We need the body of a 1U fibre patch panel, 3,000 a year, that hangs by its front in a dry cabinet on four M6 screws at 236.5 x 31.75 mm, with 222.25 mm between the rails, and carries 20 N of cassettes and cable within a nominal 254 mm of width, 44.45 mm of height and 190 mm of depth. Centred between those screws, sixteen upright adapters stand in a row at 12 mm pitch, each in a finished opening of 26.0 to 26.2 x 9.6 to 9.7 mm through a plate 1.04 to 1.32 mm thick, with optional tapping screws 30.7 mm apart; an M5 press-in stud needs a 5.0 mm hole on the centre line, 102 mm behind the front face. Spliced cables up to 9 mm must drop in from above at either side, or a gland with a 22.5 mm thread must fit there, and cables are tied down inside.

The front plate's thickness range settles the sheet: 1 mm DC01 with 0.08 mm of powder on each face makes 1.16 mm. The openings are therefore punched 9.85 x 26.2 mm and finish at 9.69 x 26.04 mm. The webs between them are 2.15 mm, wide enough to punch.

At 3,000 a year, a turret punch and a press brake make it from one blank without a dedicated press tool. The body is 212 mm wide, which leaves 5.1 mm to each rail. The front plate runs out into ears with 12 x 6.5 mm slots, and top flanges stiffen the front and rear edges. Four corner tabs are spot welded, so the walls brace each other. The front tabs start 23.7 mm up, beyond the ears in the flat blank.

Each side wall has a 23 mm seat for the gland and a 10.5 mm slot from it to the top edge for spliced cables. Three bridges pressed inward hold the ties without adding to the width.

CAD program (CadQuery, mm):

```python
"""Tray."""

import cadquery as cq
from math import cos, radians, sin, tan

sheet, bend_r = 1.0, 0.7
bend_out = bend_r + sheet
tray_w, tray_d, wall_h = 212, 167, 41.7
floor_x = tray_w / 2 - bend_out  # where the side bends begin
front_w, front_h, ear_r = 254, 43.7, 3  # 10-inch rack, 1U of IEC 60297
rack_x, rack_z, slot_l, slot_w = 236.5, 31.75, 12, 6.5  # 10-inch rack rails, M6 screws
front_flange_w, front_flange, rear_flange = 211, 16, 12
lip_x, lip_w, lip_l, lip_angle = 43, 34, 10.5, 15
ear_gap = 1  # the cut that parts each ear from the floor's bend and, in the flat blank, from the side wall
rear_tab_w, rear_tab_z = 8, (2 * bend_out, 34)  # two 3 mm spot welds, by a cranked electrode
front_tab_w, front_tab_z = 10.5, (front_w / 2 + ear_gap - floor_x, wall_h)  # two 4 mm spot welds, likewise
front_tab_y, rear_tab_y = sheet + bend_out, tray_d - sheet - bend_out  # where the tabs' bends begin
relief_w, corner_gap = 1.5, 0.3
entry_d, entry_y, entry_z, entry_slot = 23, 143.5, 17, 10.5  # seats a PG 16 gland, thread 22.5; cables to 10 drop in
cutout_y = 87
bridge_l, bridge_w, bridge_h, bridge_y, bridge_z = 21, 4, 3, 102, 26
adapters, adapter_pitch, axis_z = 16, 12, front_h / 2
opening_w, opening_h = 9.85, 26.2  # SC duplex cut-out, 9.7 x 26.05 once coated
pilot_d = 1.8  # for the adapters' optional 2.2 tapping screws
stud_d = 5
stud_y = 102
screw_pitch = 30.7


def folded(workplane, *points, thickness=sheet, radius=bend_r):
    """The section of a bent sheet, from the corners of its middle line."""
    half = thickness / 2
    mid_r = radius + half
    outline = []
    # out along one face of the sheet, and back along the other
    for line in (points, points[::-1]):
        corners = [cq.Vector(*point) for point in line]
        runs = [(b - a).normalized() for a, b in zip(corners, corners[1:])]
        normals = [cq.Vector(run.y, -run.x) for run in runs]
        outline.append((corners[0] + normals[0] * half,))
        for i, corner in enumerate(corners[1:-1]):
            turn = 1 if runs[i].cross(runs[i + 1]).z > 0 else -1
            setback = mid_r * tan(runs[i].getAngle(runs[i + 1]) / 2)
            centre = corner - runs[i] * setback - normals[i] * (turn * mid_r)
            spoke = turn * (mid_r + turn * half)
            middle = (normals[i] + normals[i + 1]).normalized()
            outline.append(tuple(centre + n * spoke for n in (normals[i], middle, normals[i + 1])))
        outline.append((corners[-1] + normals[-1] * half,))

    section = workplane.moveTo(outline[0][0].x, outline[0][0].y)
    for point, *arc in outline[1:]:
        section = section.lineTo(point.x, point.y)
        if arc:
            section = section.threePointArc(*arc)
    return section.close()


mid = sheet / 2
side, rear, top = tray_w / 2 - mid, tray_d - mid, front_h - mid
lip_y = front_flange + mid
lip_tip = (lip_y + lip_l * cos(radians(lip_angle)), top - lip_l * sin(radians(lip_angle)))

# right half: the floor, and the rear wall with its flange
tray = folded(
    cq.Workplane("YZ"),
    (mid, axis_z), (mid, mid), (rear, mid), (rear, wall_h - mid), (tray_d - rear_flange, wall_h - mid),
).extrude(floor_x)

# side wall, with the cable entry, the cut-out across its bend and the relief of its rear tab
wall = folded(
    cq.Workplane("XZ", origin=(0, front_tab_y, 0)), (0, mid), (side, mid), (side, wall_h)
).extrude(front_tab_y - rear_tab_y)
wall_end = cq.Workplane("XY", origin=(tray_w / 2 - sheet, rear_tab_y, rear_tab_z[1])).box(
    sheet, bend_out - corner_gap, wall_h - rear_tab_z[1], centered=False
)
wall_cuts = (
    cq.Workplane("YZ", origin=(tray_w / 2, 0, 0))
    .pushPoints([(entry_y, entry_z), (cutout_y, 0)])
    .circle(entry_d / 2)
    .extrude(-bend_out)
    .pushPoints([(entry_y - entry_d / 2, entry_z)])
    .rect(entry_slot, wall_h, centered=False)
    .extrude(-bend_out)
    .pushPoints([(rear_tab_y + bend_out, rear_tab_z[1] + relief_w / 2)])
    .slot2D(2 * bend_out + relief_w, relief_w)
    .extrude(-bend_out)
)
floor_cut = cq.Workplane("XY").center(floor_x, cutout_y).circle(entry_d / 2).extrude(bend_out)
tray = tray.union(wall).union(wall_end).cut(wall_cuts).cut(floor_cut)

# between its bends the rear wall is wider, and closes the corner
tray = tray.union(
    cq.Workplane("XY", origin=(0, tray_d - sheet, bend_out)).box(
        tray_w / 2, sheet, wall_h - 2 * bend_out, centered=False
    )
)

# corner tabs, spot welded to the front plate and the rear wall before coating
for tab_w, (low, high), y, inward in (
    (front_tab_w, front_tab_z, mid + sheet, 1),
    (rear_tab_w, rear_tab_z, rear - sheet, -1),
):
    tab = folded(
        cq.Workplane("XY", origin=(0, 0, low)),
        (side, y + inward * bend_out), (side, y), (tray_w / 2 - tab_w, y),
    ).extrude(high - low)
    tray = tray.union(tab)

# front plate with its ear, top flange and lip
plate = (
    cq.Workplane("XZ")
    .rect(front_w / 2, front_h, centered=False)
    .extrude(-sheet)
    .edges("|Y and >X")
    .fillet(ear_r)
)
for low, bend_end, relief in (
    (0, floor_x, ear_gap),
    (front_h - bend_out, front_flange_w / 2, relief_w),
):
    # room for each bend, and a round-ended relief where it meets the ear
    plate = plate.cut(
        cq.Workplane("XZ", origin=(0, 0, low)).rect(bend_end, bend_out, centered=False).extrude(-sheet)
    ).cut(
        cq.Workplane("XZ")
        .center(bend_end + relief / 2, low + bend_out / 2)
        .slot2D(bend_out + relief, relief, 90)
        .extrude(-sheet)
    )
plate = plate.cut(
    cq.Workplane("XZ")
    .pushPoints([(rack_x / 2, axis_z - rack_z / 2), (rack_x / 2, axis_z + rack_z / 2)])
    .slot2D(slot_l, slot_w)
    .extrude(-sheet)
)
flange = folded(
    cq.Workplane("YZ"), (mid, axis_z), (mid, top), (front_flange, top)
).extrude(front_flange_w / 2)
lip = folded(
    cq.Workplane("YZ", origin=(lip_x, 0, 0)), (front_flange, top), (lip_y, top), lip_tip
).extrude(lip_w / 2, both=True)
tray = tray.union(plate).union(flange).union(lip)
tray = tray.mirror("YZ", union=True)

# cable-tie bridges, pressed inward from the side walls and the rear wall
end, crest = bridge_l / 2, bridge_l / 2 - bridge_h
strap = folded(
    cq.Workplane("XY"),
    (-end - sheet, mid), (-end, mid), (-crest, mid + bridge_h),
    (crest, mid + bridge_h), (end, mid), (end + sheet, mid),
).extrude(bridge_w / 2, both=True)
window = cq.Workplane("XY").box(bridge_l + 2 * sheet, 2 * sheet, bridge_w)
for x, y, turn in ((tray_w / 2, bridge_y, 90), (0, tray_d, 180), (-tray_w / 2, bridge_y, 270)):
    tray = tray.cut(window.rotate((0, 0, 0), (0, 0, 1), turn).translate((x, y, bridge_z)))
    tray = tray.union(strap.rotate((0, 0, 0), (0, 0, 1), turn).translate((x, y, bridge_z)))

# adapter openings and the stud's hole
openings = (
    cq.Workplane("XZ", origin=(0, 0, axis_z))
    .rarray(adapter_pitch, 1, adapters, 1)
    .rect(opening_w, opening_h)
    .rarray(adapter_pitch, screw_pitch, adapters, 2)
    .circle(pilot_d / 2)
    .extrude(-sheet)
)
stud_hole = cq.Workplane("XY").center(0, stud_y).circle(stud_d / 2).extrude(sheet)
tray = tray.cut(openings).cut(stud_hole)

result = tray
```
